Where the cable leaves a small gripper it gets bent and pulled in every direction, and this part protects it there. Datum: cable axis at the body's outer face, X inward.
- Cable: round, 7 mm, PUR jacket, running straight through the wall.
- Wall: 3 mm thick, with a notch 8.6 mm wide, round on top about the cable's axis and open below. A flat cap closes it 4.5 mm below the axis.
- Inside the wall the cavity is 11.6 mm wide; the cable's cores must bend down soon after it.
- A 30 N tug must not reach the cores.
- No gap of 1 mm or more may remain at the notch.
- The cable must not kink at the wall.
- Tooling: one small, simple mould at most, for 600 a year.

A tug has to end in the wall, so the part is moulded in TPU directly round the cable. A neck fills the 8.6 mm notch, and behind it a collar 10.6 mm wide and 1.5 mm thick bears on the wall's inner side. Both are square at the bottom, so the cap traps them and they cannot turn. The collar has about 24 mm² of bearing, or 1.2 MPa at 30 N; the bond to the jacket needs a pull test.

Outside, a sleeve 14.8 mm long tapers from 12.6 to 10.6 mm. Three rows of slots, 1.6 mm wide, make it flexible. Each row leaves two webs and a 0.7 mm skin over the cable, and the webs turn a quarter from row to row, so it bends both ways.

The mould parts along the cable's axis. Every slot opens towards one half or both, so two plates are enough, without slides.

The model, in CadQuery:

```python
"""Strain relief. Origin on the cable's axis in the housing's face; the sleeve points to -X."""

import cadquery as cq

WIDTH = 38
CAP_H = 9.5
CAVITY_L = 32
CABLE_Z = 14
NECK_W = 8.6  # notch for the strain relief
END_WALL = (WIDTH - CAVITY_L) / 2
CABLE_D = 7
RELIEF_L, RELIEF_ROOT_D, RELIEF_TIP_D, RELIEF_TIP_R = 14.8, 12.6, 10.6, 0.8
FLEX_SLOTS, FLEX_SLOT_W, FLEX_WEB, FLEX_CORE_D = [3.5 + k * 3.8 for k in range(3)], 1.6, 4.2, 8.4
COLLAR_W, COLLAR_T = 10.6, 1.5


def arch_outline(width, x):
    """Round about the cable's axis above, square down to the cap below."""
    return (
        cq.Workplane("YZ", origin=(x, 0, 0))
        .moveTo(-width / 2, 0)
        .lineTo(-width / 2, CAP_H - CABLE_Z)
        .lineTo(width / 2, CAP_H - CABLE_Z)
        .lineTo(width / 2, 0)
        .threePointArc((0, width / 2), (-width / 2, 0))
        .close()
    )


relief = (
    cq.Workplane("XY")
    .polyline([(0, 0), (0, RELIEF_ROOT_D / 2), (-RELIEF_L, RELIEF_TIP_D / 2), (-RELIEF_L, 0)])
    .close()
    .revolve(360, (0, 0, 0), (1, 0, 0))
    .faces("<X")
    .edges()
    .fillet(RELIEF_TIP_R)
)

for row, x in enumerate(FLEX_SLOTS):  # the webs turn a quarter from row to row
    web = cq.Workplane("XY").box(FLEX_SLOT_W, FLEX_WEB, 2 * RELIEF_ROOT_D)
    slot = (
        cq.Workplane("YZ")
        .circle(RELIEF_ROOT_D / 2)
        .circle(FLEX_CORE_D / 2)
        .extrude(FLEX_SLOT_W / 2, both=True)
        .cut(web.rotate((0, 0, 0), (1, 0, 0), 90 * row))
    )
    relief = relief.cut(slot.translate((-x, 0, 0)))

relief = (
    relief.union(arch_outline(NECK_W, 0).extrude(END_WALL))
    .union(arch_outline(COLLAR_W, END_WALL).extrude(COLLAR_T))
    .faces(">X")
    .workplane(origin=(0, 0, 0))
    .hole(CABLE_D)
)

result = relief
```
